At each end of a drone's frame one arm is anchored between two flat plates whose inner faces are 50 mm apart, and this part holds it there. The arm's root has a shank of 39.8 mm diameter and 65 mm length behind a 56 mm shoulder; from that shoulder inward, the plates take M6 screws at 15, 47 and 82 mm, the shank is tapped M6 from above and below at the first two, and cable plugs begin at 105 mm. The rotor pushes up with 260 N, 476 mm outside the shoulder; three cables must run on inward from the hollow shank, and 1,200 pieces are needed a year.

The arm brings 260 N x 0.476 m = 124 N·m into the mouth, and the shank must sit without play. A constant section does both jobs, so this is an extrusion in 6061-T6, sawn to 96 mm, bored and drilled.

Outside it is 46 x 50 mm, the height that fills the space between the plates. The wall is 2.5 mm. Four pads, each 14 mm wide, reach in to a 40 mm circle and carry the shank; the corners stay hollow to save weight. As extruded, an opening of this size can be several tenths of a millimetre out, and the shank has only 0.2 mm of clearance; so the die leaves the circle at 39 mm, and it is bored to 40 mm right through. M6 screws at 15 and 47 mm pull the upper and lower pads onto the shank and take up the 0.2 mm clearance.

The third bolt, at 82 mm, lies behind the shank, where the section is empty and would be squeezed. Its hole is 8.2 mm, so an 8 mm spacer sleeve can stand between the plates and take the clamping force. The cables pass on both sides of that sleeve. The inner end stays 9 mm short of the plugs.

The part in build123d (millimetres):

```python
"""End socket."""

from collections import namedtuple
from build123d import *

FRONT_REACH = 568
END_REACH = 443
RAIL_H = 50
SOCKET_W, SOCKET_R, SOCKET_WALL, SOCKET_PAD = 46, 9, 2.5, 14
SIDE_SOCKET_IN, END_SOCKET_IN = 824, 572  # from the rotor
SIDE_BOLTS, END_BOLT = (738, 809), 558  # from the rotor
SPIGOT_L = 30
SHOULDER_L = 3
SHANK_SCREWS = (15, 47)
SHANK_SIDE_SCREWS = (12, 31)
ROOT_L = SPIGOT_L + SHOULDER_L
TUBE_D = 40
CRUSH_D = 8
DOWN = (0, 0, -1)
LOW = (Align.CENTER, Align.CENTER, Align.MIN)
Bore = namedtuple("Bore", "at along d depth thread pitch", defaults=(0, 0))  # thread: how deep it is tapped
COARSE = {3: 0.5, 4: 0.7, 5: 0.8, 6: 1, 8: 1.25}


def facing(at, way):
    return Location(Plane(origin=at, z_dir=way))


def rod(at, along, d, length, mode=Mode.ADD):
    with Locations(facing(at, along)):
        Cylinder(d / 2, length, align=LOW, mode=mode)


def core_size(hole):
    return round((hole.d - (hole.pitch or COARSE[hole.d])) * 20) / 20 if hole.thread else hole.d


def drill(holes):
    for hole in holes:
        if hole.thread < hole.depth:
            rod(hole.at, hole.along, core_size(hole), hole.depth, Mode.SUBTRACT)
        if hole.thread:
            rod(hole.at, hole.along, hole.d, hole.thread, Mode.SUBTRACT)


def shank_screws(reach):
    """Distances from the rotor of the screws that draw a socket's pads onto the root's shank, from above and from below."""
    return [reach + ROOT_L + x for x in SHANK_SCREWS]


def through_bolts(reach):
    """Distances from the rotor of the bolts that pass both plates and the socket, behind the shank."""
    return [END_BOLT] if reach == END_REACH else [s for s in SIDE_BOLTS if s not in shank_screws(reach)]


def socket_section():
    with BuildSketch(Plane.YZ) as section:
        RectangleRounded(SOCKET_W, RAIL_H, SOCKET_R)
        RectangleRounded(SOCKET_W - 2 * SOCKET_WALL, RAIL_H - 2 * SOCKET_WALL, SOCKET_R - SOCKET_WALL, mode=Mode.SUBTRACT)
        Rectangle(SOCKET_PAD, RAIL_H - 1)  # four pads carry the root's shank
        Rectangle(SOCKET_W - 1, SOCKET_PAD)
        Circle(TUBE_D / 2, mode=Mode.SUBTRACT)
    return section.sketch


def socket_length(reach):
    return (END_SOCKET_IN if reach == END_REACH else SIDE_SOCKET_IN) - reach - ROOT_L


def socket_holes(reach):
    upright = [Bore((reach + ROOT_L - s, 0, RAIL_H / 2), DOWN, d, RAIL_H) for places, d in ((shank_screws(reach), 6.6), (through_bolts(reach), CRUSH_D + 0.2)) for s in places]
    return upright + [Bore((-x, SOCKET_W / 2, 0), (0, -1, 0), 6.6, SOCKET_W) for x in SHANK_SIDE_SCREWS if reach == FRONT_REACH]


reach = END_REACH

with BuildPart() as socket:
    extrude(socket_section(), -socket_length(reach))
    drill(socket_holes(reach))

result = socket.part
```
